Design the backbone of a glider's flooded tail, 20 a year, for sea water. Measure x aft from its front face, which four M5 screws in a 16 mm square pull against a bulkhead.

- Fins and aerial clamp it from above and below with four M5 bolts at x = 109 and 229, 9.5 mm either side of the middle.
- A weight release hangs below at x = 32, on an M8 stud that passes through to a nut, with a 3 mm locating peg 8.5 mm behind it.
- The weight's guide takes two M4 screws from below at x = 13.5 and 50.5.
- A lifting saddle takes two M5 screws from below at x = 84, 9 mm either side.
- Two M6 ballast studs cross it at x = 72 and 142, 4 mm below its middle.

Lifting pushes it up with 1,000 N at x = 107. At another time, 100 N may push the aerial up at x = 1,132.

Everything attaches square to one line, from four sides and one end. A plain square bar offers all those faces, so I saw it from 6061-T6 stock and drill it in a jig. It is anodised against the sea.

The holes set the size more than the load does. Bolts at ±9.5 mm in 5.5 mm holes leave 2.75 mm of metal at the sides of a 30 mm bar. Bending is mild, though the aerial's long arm bends the bar more than lifting does. At the release's 8.4 mm hole lifting gives 1,000 × 75 = 75 N m on 3,240 mm³, or 23 MPa; the aerial gives 100 × 1,100 = 110 N m, or 34 MPa. At the front pair of clamp bolts the aerial gives 102 N m on 2,850 mm³, or 36 MPa.

The front joint works harder. The aerial's 113 N m tips the bar about its edge and pulls the two far screws with about 2.25 kN each, so their threads are 15 mm deep. The bar is 244 mm long, which leaves 12 mm of metal behind the last bolt holes. The peg's hole is blind, 3.2 mm wide and 7 mm deep; it keeps the release from turning as its nut is tightened.

The part in CadQuery (millimetres):

```python
"""Tail spine."""

import cadquery as cq


def grid(across, high, about=(0, 0)):
    return [(about[0] + u * across / 2, about[1] + v * high / 2) for u in (-1, 1) for v in (-1, 1)]


PITCH = {3: 0.5, 4: 0.7, 5: 0.8, 6: 1, 8: 1.25, 10: 1.5}
CLEAR = {3: 3.4, 4: 4.5, 5: 5.5, 6: 6.6, 8: 9}
NOSE_L = 450
MIDBODY = 2100
TAIL_X = NOSE_L + MIDBODY
CAP_FLOOR = 26
AFT_WET = TAIL_X - CAP_FLOOR
TAIL_PILLAR_L = 152
BULKHEAD_X = AFT_WET + TAIL_PILLAR_L
BULKHEAD_T = 12
SPINE_X, SPINE_END, SPINE_W, SPINE_Z = BULKHEAD_X + BULKHEAD_T, 2932, 30, 21
SPINE_SCREWS = grid(16, 16)
SADDLE_X = 2772
SADDLE_BOLTS = [(SADDLE_X, -9), (SADDLE_X, 9)]
FOOT_X = 2857
TAIL_BOLTS = grid(120, 19, (FOOT_X, 0))
WEIGHT_X = 2720
GUIDE_SCREWS = [(-18.5, 0), (18.5, 0)]
RELEASE_HOLE = 8.4
RELEASE_PEG_X = 8.5
RELEASE_PEG_HOLE = (3.2, 7)
TRIM_HOLES = (-35, 35)
TAIL_TRIM_X = 2795
TAIL_TRIM_Z = 17


def shifted(points, by):
    return [(u + by[0], v + by[1]) for u, v in points]


def drilled(d, depth):
    """A drill's cut, running up +Z from the origin to its conical tip."""
    return (
        cq.Workplane("XZ")
        .polyline([(0, 0), (d / 2, 0), (d / 2, depth), (0, depth + 0.3 * d)])
        .close()
        .revolve(360, (0, 0, 0), (0, 1, 0))
    )


def tapped(d, depth, pitch=None):
    """A blind thread with its deeper core hole."""
    pitch = pitch or PITCH[d]
    core = drilled(round(d - pitch + 0.01, 1), depth + round(1.7 * pitch, 1))
    return cq.Workplane("XY").circle(d / 2).extrude(depth).union(core)


def placed(tool, workplane, points):
    """Copies of a tool at points of a workplane, cutting along its normal."""
    return workplane.pushPoints(points).eachpoint(lambda loc: tool.val().moved(loc), True)


def through(d, plane, points):
    return cq.Workplane(plane).pushPoints(points).circle(d / 2).extrude(SPINE_W, both=True)


front = cq.Workplane("YZ")
underside = cq.Workplane("XY", origin=(0, 0, -SPINE_W / 2))

spine = (
    cq.Workplane("XY")
    .box(SPINE_END - SPINE_X, SPINE_W, SPINE_W, centered=(False, True, True))
    .cut(placed(tapped(5, 15), front, SPINE_SCREWS))
    .cut(through(CLEAR[5], "XY", shifted(TAIL_BOLTS, (-SPINE_X, 0))))
    .cut(through(RELEASE_HOLE, "XY", [(WEIGHT_X - SPINE_X, 0)]))
    .cut(placed(drilled(*RELEASE_PEG_HOLE), underside, [(WEIGHT_X + RELEASE_PEG_X - SPINE_X, 0)]))
    .cut(placed(tapped(5, 15), underside, shifted(SADDLE_BOLTS, (-SPINE_X, 0))))
    .cut(placed(tapped(4, 12), underside, shifted(GUIDE_SCREWS, (WEIGHT_X - SPINE_X, 0))))
    .cut(through(CLEAR[6], "XZ", [(TAIL_TRIM_X - SPINE_X + x, TAIL_TRIM_Z - SPINE_Z) for x in TRIM_HOLES]))
)

result = spine
```
